We need the piece that joins the thumb's two curved rails to the backplate of a hand exoskeleton. Take the centre of its base as datum, with x along the rails and z across them.

The rails are 2.5 mm plates that must stand 11 mm apart, at z = ±5.5. Each has two holes for M2 × 6 countersunk screws, at x = ±8.8 and 4.5 mm above the base. Their straight ends are 9 mm high.

The base stands on a 2 mm plate covered with 0.5 mm cloth. The plate has four M2 holes on a 6.5 mm square about the datum, and M2 × 10 screws come up through it.

Cord forces of up to 50 N act on the thumb's unit about 150 mm away, so allow for 7.5 N·m. Indoor use, with some sweat. Five a year.

A solid block does everything here: its width spaces the rails and its threads replace loose nuts. I mill it from 6061 plate, 24 × 11 × 9 mm, and anodise it black against sweat. The 11 mm width is the rail gap itself, and the 9 mm height matches the rails' ends.

All holes are tapped M2 right through. The rail screws find 3.5 mm of thread on each side, and the base screws 7.5 mm. The upright holes stand at x = ±3.25 and the cross holes at ±8.8, which leaves 3.5 mm of metal between them.

If the moment tips the block over one long edge, the far pair of screws works at 8.75 mm: 7,500 / (2 × 8.75) = 429 N each. That is about 210 MPa in an M2 screw, under half the yield of A2-70 stainless, so four are enough. The upright holes are drilled in a jig, because they must meet the plate's pattern.

The model, in build123d:

```python
"""Rail foot. It is drawn in the rails' frame, y up: the centre of its base, the brief's datum, lies at (25, -12, 0)."""

import math
from build123d import *

BRACKET_SOLE = -12.5
BACK_TOP = BRACKET_SOLE
SHELL_T = 0.5
SHELL_TOP = BACK_TOP + SHELL_T
RAIL_CENTRE = (4, -67)
RAIL_R = 72
RAIL_GAP = 11
RAIL_END = 88
FOOT_S, FOOT_TOP, FOOT_SQUARE, FOOT_SCREWS = (13, 37), -3, 6.5, (16.2, 33.8)


def polar(r, angle, centre=(0, 0)):
    return centre[0] + r * math.cos(math.radians(angle)), centre[1] + r * math.sin(math.radians(angle))


def rectangle(xs, ys):
    with BuildSketch(mode=Mode.PRIVATE) as sketch:
        with Locations((xs[0], ys[0])):
            Rectangle(xs[1] - xs[0], ys[1] - ys[0], align=Align.MIN)
    return sketch.sketch


def drilled(at, along, steps, point=True, lead_in=0):
    """The room that drills leave: steps are (diameter, depth), widest first, each ending in the drill's cone."""
    cone = point / math.tan(math.radians(59)) / 2
    outline = [(0, 0), (steps[0][0] / 2 + lead_in, 0), *[(steps[0][0] / 2, lead_in)] * bool(lead_in)]
    for (d, depth), (next_d, _) in zip(steps, [*steps[1:], (0, 0)]):
        outline += [(d / 2, depth), (next_d / 2, depth + cone * (d - next_d))]
    face = Face(Wire.make_polygon([(r, 0, z) for r, z in outline]))
    return Plane(at, z_dir=along) * Solid.revolve(face, 360, Axis.Z)


FOOT_HOLES = [(sum(FOOT_S) / 2 + i * FOOT_SQUARE / 2, k * FOOT_SQUARE / 2) for i in (1, -1) for k in (1, -1)]


def on_rail(r, angle):
    return polar(r, 90 - angle, RAIL_CENTRE)


RAIL_SCREWS = [*[(s, (SHELL_TOP + FOOT_TOP) / 2) for s in FOOT_SCREWS], on_rail(RAIL_R, RAIL_END)]


def rail_foot_face():
    return rectangle(FOOT_S, (SHELL_TOP, FOOT_TOP))


with BuildPart() as part:
    extrude(rail_foot_face(), RAIL_GAP / 2, both=True)
    with Locations(RAIL_SCREWS[:2]):
        Hole(2 / 2)
    for x, z in FOOT_HOLES:
        add(drilled((x, FOOT_TOP, z), (0, -1, 0), [(2, 12)]), mode=Mode.SUBTRACT)

result = part.part
```
